Keys and power switch of a robotic mower lie in a well behind its handle, and need a lid that an owner opens by hand. Datum: ground under the rear axle, x forward, mm.

- The well runs from x −88 to −2 and is 112 wide. A key in it stands up to z 259 at x −78 and is drawn upward.
- The lid rests on a seat that is level at z 249 as far back as x −55 and falls from there, 11 in 95, to its rear edge, which is at x −119, z 241.5 in the middle and at x −117 at 45 to each side.
- It turns on a fixed 4 mm pin, 98 long, at x 26, z 276, in a notch of the handle. The notch is 89.5 wide at the pin and narrows to 89.1 at its floor, z 265. The handle's body begins at x 17, and its top there is at z 286.
- It must open at least 100° and stop by itself.
- Sun, rain, frost, and being let fall shut.
- Yearly need: 10,000.

A lid that is dropped shut in frost wants a tough plastic, so it is moulded in PC, 2.5 mm thick, as a shallow hood over the well. The grade must be UV-stabilised, as plain PC yellows and turns brittle in the sun.

The pin lies ahead of the lid's front edge, so a tongue reaches forward into the notch. It is 88.5 mm wide at the pin, which leaves 0.5 each side, and 88.6 at its lower edge, which leaves over 0.2 when that edge swings down toward the notch's floor. It is hollow; the pin runs through its two end walls in 4.3 mm holes. The tongue is rounded about the pin at 9.5 mm so that it can turn inside the notch, and its lower front edge has a 1.5 mm bevel. A sharp edge there would lie 11.0 mm from the pin, and the notch's floor is just as far below it; the lid also hangs 0.15 low in its holes, so the edge would scrape on the floor at about 63° open. With the bevel the tongue reaches 10.3 mm from the pin, which leaves 0.5 there. At 115° the hood's front edge meets the top of the handle on both sides of the notch, which is the stop. The hood itself ends 1.2 mm short of the handle.

At the rear, a grip 90 mm wide stands about 12 mm proud of the sloping end at its top. The gate is under it, out of sight. Two slides form the hinge holes. The lower edge follows the seat, level and then falling, so that it lies on it along both sides and at the rear corners. The grip's own edge hangs just behind the seat, and leaves a slot of up to 2 mm that faces down.

The model, in FreeCAD:

```python
"""Rear lid."""

import FreeCAD as App
import Part
from FreeCAD import Vector
import math

sharp_angle = 50
wall_radius = 1.2
seat_z = 249  # the level part of the seat on which handle and lid lie
seat_rear = [(-150, 238), (-55, seat_z)]
seat_front = [(158, seat_z), (245, 235), (320, 217), (365, 204), (425, 194), (480, 190)]
cover_wall = 2.5
canopy_foot = [(421, 0, 196), (419, 30, 196), (413, 53, 197), (365, 70, 205), (300, 77, 223), (160, 80, 249), (17, 80, 250), (-65, 78, 248), (-104, 76, 245), (-114, 57, 244), (-117, 30, 244), (-118, 0, 244)]
canopy_edge = [(409, 0, 219), (407, 25, 219), (402, 44, 219), (362, 57, 230), (300, 63, 247), (160, 65, 273), (17, 66, 278), (-62, 65, 274), (-92, 62, 267), (-100, 47, 266), (-103, 24, 268), (-104, 0, 268)]
canopy_corners = [2, 8, 9]
roof_line = [(-140, 256), (-100, 270), (-50, 282), (17, 286), (95, 286), (160, 281), (245, 268), (320, 248), (365, 233), (440, 207)]
roof_radius = 275
console_x = (17, 158)
swing_gap = 1.2
rear_pivot = (26, 276)
hinge_pin_d = 4
tongue_y = 45


def both_sides(half):
    """A left half line and its mirror image as one closed line; the first and the last point of the half lie in the middle."""
    return half + [(x, -y, z) for x, y, z in half[1:-1]][::-1]


def corners_of(half, corners):
    """The corner numbers of a closed line, from those of its left half."""
    count = 2 * len(half) - 2
    return sorted({*corners, *((count - k) % count for k in corners)})


def inward(grid, wall):
    """Moves each point of a net of closed lines inward by wall, mitred. The first and last line stay in their level planes."""
    count = len(grid[0])
    middle = sum((p for line in grid for p in line), Vector()) / (len(grid) * count)

    def normals(i, j):
        along = [(grid[i][(j + s) % count] - grid[i][j]) * s for s in (-1, 1)]
        across = [(grid[i + s][j] - grid[i][j]) * s for s in (-1, 1) if 0 <= i + s < len(grid)]
        return [a.cross(b).normalize() for a in along for b in across]

    sense = math.copysign(1, sum(n.dot(middle - p) for i, line in enumerate(grid) for j, p in enumerate(line) for n in normals(i, j)))
    moved = []
    for i, line in enumerate(grid):
        moved.append([])
        for j, p in enumerate(line):
            faces = normals(i, j)
            if i in (0, len(grid) - 1):
                faces = [Vector(n.x, n.y, 0) for n in faces]
            shift = Vector()
            for _ in range(14):
                shift = shift + sum((n * (wall * sense - n.dot(shift)) for n in faces), Vector()) / len(faces)
            moved[-1].append(p + shift)
    return moved


def line_through(points, steps, corners):
    """A closed wire: splines and straights from corner to corner."""
    count, edges = len(points), []
    for a, b in zip(corners, [*corners[1:], corners[0] + count]):
        run = [points[k % count] for k in range(a, b + 1)]
        if b == a + 1:
            edges.append(Part.LineSegment(*run).toShape())
            continue
        at = [sum((steps[k % count] for k in range(a, m)), 0.0) for m in range(a, b + 1)]
        spline = Part.BSplineCurve()
        spline.interpolate(Points=run, Parameters=at)
        edges.append(spline.toShape())
    return Part.Wire(edges)


def skin(grid, wall, corners):
    """A solid ruled from line to line; with wall, the room inside it."""
    count = len(grid[0])
    steps = [sum((line[(j + 1) % count] - line[j]).Length for line in grid) / len(grid) for j in range(count)]
    if wall:
        grid = inward(grid, wall)
    return Part.makeLoft([line_through(line, steps, corners) for line in grid], True, True)


def widened(line, by, z):
    """A closed line (anticlockwise) moved outward in plan, at height z."""
    out = []
    for a, p, b in zip([line[-1], *line], line, [*line[1:], line[0]]):
        u, v = (Vector(q[1] - r[1], r[0] - q[0], 0).normalize() for q, r in ((p, a), (b, p)))
        way = (u + v) / (1 + u.dot(v))
        out.append(Vector(p[0] + way.x * by, p[1] + way.y * by, z))
    return out


def across(wire, half):
    """An outline in the XZ plane, drawn out to both sides."""
    return Part.Face(wire).translated(Vector(0, -half, 0)).extrude(Vector(0, 2 * half, 0))


def xz(points):
    return [Vector(x, 0, z) for x, z in points]


def straights(points):
    return [Part.LineSegment(a, b).toShape() for a, b in zip(points, points[1:])]


def polygon(points):
    return Part.makePolygon([*points, points[0]])


def faceted(low, high):
    """The solid between two polygons whose sides are parallel, edge for edge."""
    sides = [[a, b, d, c] for a, b, c, d in zip(low, [*low[1:], low[0]], high, [*high[1:], high[0]])]
    return Part.Solid(Part.Shell([Part.Face(polygon(outline)) for outline in (low, high, *sides)]))


def prism(outline, z0, z1, draft=1.0, by=0.0):
    """A polygon (anticlockwise), widened by so much at z0, tapering toward z1."""
    less = abs(z1 - z0) * math.tan(math.radians(draft))
    return faceted(widened(outline, by, z0), widened(outline, by - less, z1))


def creases(solid, least=sharp_angle):
    """The sharp inside edges of a solid."""
    found = []
    for edge in solid.Edges:
        if edge.Length < 0.01:
            continue
        faces = [f for f in solid.Faces if any(edge.isSame(e) for e in f.Edges)]
        if len(faces) != 2:
            continue
        middle = edge.valueAt(edge.getParameterByLength(edge.Length / 2))
        a, b = (f.normalAt(*f.Surface.parameter(middle)) for f in faces)
        # beside an inside edge, the way out of one face leads into the other
        if math.degrees(a.getAngle(b)) > least and solid.isInside(middle + (a - b) * 0.05, 1e-5, False):
            found.append(edge)
    return found


def above_seat():
    rear, front = xz(seat_rear), xz(seat_front)
    rest = [front[-1], *xz([(seat_front[-1][0], 340), (seat_rear[0][0], 340)]), *rear, front[0]]
    spline = Part.BSplineCurve()
    spline.interpolate(front)
    return across(Part.Wire([spline.toShape(), *straights(rest)]), 200)


def roof(drop=0.0):
    """All that lies under the crowned roof, lowered by drop."""
    sag = roof_radius - math.sqrt(roof_radius ** 2 - 110 ** 2)
    sections = []
    for x, z in roof_line:
        left, right = Vector(x, 110, z - sag - drop), Vector(x, -110, z - sag - drop)
        arc = Part.Arc(left, Vector(x, 0, z - drop), right).toShape()
        sections.append(Part.Wire([arc, *straights([right, Vector(x, -110, 150), Vector(x, 110, 150), left])]))
    return Part.makeLoft(sections, True, False, False, 8)


def canopy_sides(wall):
    """All that lies within the bevelled sides, which run on from the lid along the handle; with wall, the room inside them."""
    foot, edge = both_sides(canopy_foot), both_sides(canopy_edge)
    low, high = ([Vector(p) + (Vector(q) - Vector(p)) * k for p, q in zip(foot, edge)] for k in (-0.5, 1.6))
    return skin([widened(low, 1, 170), low, high, widened(high, -1, 310)], wall, corners_of(canopy_foot, canopy_corners))


def canopy(wall):
    return canopy_sides(wall).common(roof(wall * 1.03)).Solids[0]


def hinge_bore(pivot, d):
    return Part.makeCylinder(d / 2, 200, Vector(pivot[0], -100, pivot[1]), Vector(0, 1, 0))


def tongue_body(wall):
    """The rear lid's tongue, rounded about its pin."""
    x, z = rear_pivot
    r, half = 9.5 - wall, tongue_y - 0.6 - wall
    arc = [Vector(x + r * math.cos(math.radians(a)), 0, z + r * math.sin(math.radians(a))) for a in (3, 50, 100)]
    low = z - 5 - (3 if wall else 0)
    bevel = 1.5  # a sharp lower front edge would scrape on the notch's floor
    rest = xz([(x - 16 - wall, z + r - 0.5), (x - 16 - wall, low), (x + r + 0.3 - bevel, low), (x + r + 0.2, low + bevel)])
    outline = Part.Wire([Part.Arc(*arc).toShape(), *straights([arc[2], *rest, arc[0]])])
    return across(outline, half).common(prism([(0, -half), (50, -half), (50, half), (0, half)], z - 9, z + 14, 1, -0.01))


def rear_lid_body(wall):
    sections = [polygon([Vector(x + wall, -y + wall, z), Vector(-92, -y + wall, z), Vector(-92, y - wall, z), Vector(x + wall, y - wall, z)]) for x, y, z in ((-122, 45, 238), (-120.4, 44, 261 - wall))]
    return canopy(wall).fuse(Part.makeLoft(sections, True, True))


lid = rear_lid_body(0).common(above_seat())
front_x = console_x[0] - swing_gap
lid = lid.cut([rear_lid_body(cover_wall), Part.makeBox(500 - front_x, 240, 170, Vector(front_x, -120, 150))])
lid = lid.removeSplitter().Solids[0]
lid = lid.makeFillet(wall_radius, creases(lid))
tongue = tongue_body(0).common(roof(0.3)).cut(tongue_body(cover_wall).common(roof(cover_wall + 0.3)))
lid = lid.fuse(tongue).removeSplitter()
lid = lid.cut(hinge_bore(rear_pivot, hinge_pin_d + 0.3))

result = lid
Part.show(result)
```
